At the outer end of a lifting boom an upright knuckle joins two parallel links to a swinging jib. This part is one side of that knuckle. Positions are from the upper link pin; forward and up are positive.

- Link pins: 30 mm, at 0 and at 270 mm below. Each is held by a keeper with an M8 screw, 40 mm from the pin toward the other pin.
- Welded between the two sides, which stand 96 mm apart: bearing blocks from 41 to 131 mm forward, at heights −2 to 38 and −308 to −268, and a front plate from 131 to 141 mm.
- The jib's strap sweeps past at a height of 40 mm.
- A stop plate is welded under the lower block and this part.
- Load at one pin hole: 14 kN with the jib straight, 19 kN with it swung square, up to 23 kN in between.
- 120 a year.

All the neighbours lie in one plane's outline, so the part is a flat plate, laser-cut from 10 mm S355 that welds well to blocks and front plate.

Its top, at 38 mm, and its foot, at −308, are level with the bearing blocks. That leaves 2 mm under the strap and a flat seat for the stop plate. The front edge, at 141 mm, is flush with the front plate.

Behind each pin the plate reaches back 35 mm, which leaves 20 mm of metal beyond the hole. Between these lobes the rear edge steps in to 13 mm behind the pins.

Each pin's full diameter ends 1.5 mm short of the knuckle's outer faces. On the side that the pin reaches last, the 1 mm lead-in chamfer is at the inner face, so 7.5 mm of the plate bears there: 23 kN on 30 × 7.5 mm is 102 N/mm², well under yield. The pin holes are reamed after welding, in line with the opposite side, because the weld heat pulls the two sides out of line.

CAD program (build123d, mm):

```python
"""Knuckle cheek."""

import math
from build123d import *

LINK_GAP = 270
PIN_LEAD = 1
LINK_PIN = 30
KEEPER_SCREW = 40
KNUCKLE_T = 10
KNUCKLE_TOP, KNUCKLE_LOBE, KNUCKLE_WAIST, LOBE_H = 38, 35, 13, 45
KNUCKLE_FOOT, KNUCKLE_FRONT = -LINK_GAP - KNUCKLE_TOP, 141
CUT = Mode.SUBTRACT


def sin(angle):
    return math.sin(math.radians(angle))


def cos(angle):
    return math.cos(math.radians(angle))


def rim(part, d, z):
    """The circular edge of that diameter at that height."""
    return [e for e in part.edges().filter_by(GeomType.CIRCLE) if abs(2 * e.radius - d) < 1e-3 and abs(e.arc_center.Z - z) < 1e-3]


def corners(sketch, *points):
    return [sketch.vertices().sort_by_distance((*point, 0))[0] for point in points]


def pin_eye(x, y, d, toward):
    """A pin's hole, and the tapped hole of its keeper's screw."""
    with Locations((x, y)):
        Circle(d / 2, mode=CUT)
    with Locations((x + KEEPER_SCREW * cos(toward), y + KEEPER_SCREW * sin(toward))):
        Circle(8 / 2, mode=CUT)


def pin_leads(part, d, z):
    """Chamfers the mouths of the pins' holes, on the side that the pins come from."""
    chamfer(rim(part, d, z), PIN_LEAD)


waist, flare = -KNUCKLE_WAIST, KNUCKLE_LOBE - KNUCKLE_WAIST
lobes = [(-KNUCKLE_LOBE, KNUCKLE_TOP), (-KNUCKLE_LOBE, -LOBE_H), (waist, -LOBE_H - flare),
         (waist, LOBE_H + flare - LINK_GAP), (-KNUCKLE_LOBE, LOBE_H - LINK_GAP), (-KNUCKLE_LOBE, KNUCKLE_FOOT)]
front = [(KNUCKLE_FRONT, KNUCKLE_FOOT), (KNUCKLE_FRONT, KNUCKLE_TOP)]
with BuildPart() as cheek:
    with BuildSketch() as side:
        Polygon(*lobes, *front, align=None)
        fillet(corners(side, *lobes), 18)
        fillet(corners(side, *front), 5)
        pin_eye(0, 0, LINK_PIN, -90)
        pin_eye(0, -LINK_GAP, LINK_PIN, 90)
    extrude(amount=KNUCKLE_T)
    pin_leads(cheek, LINK_PIN, KNUCKLE_T)

result = cheek.part
```
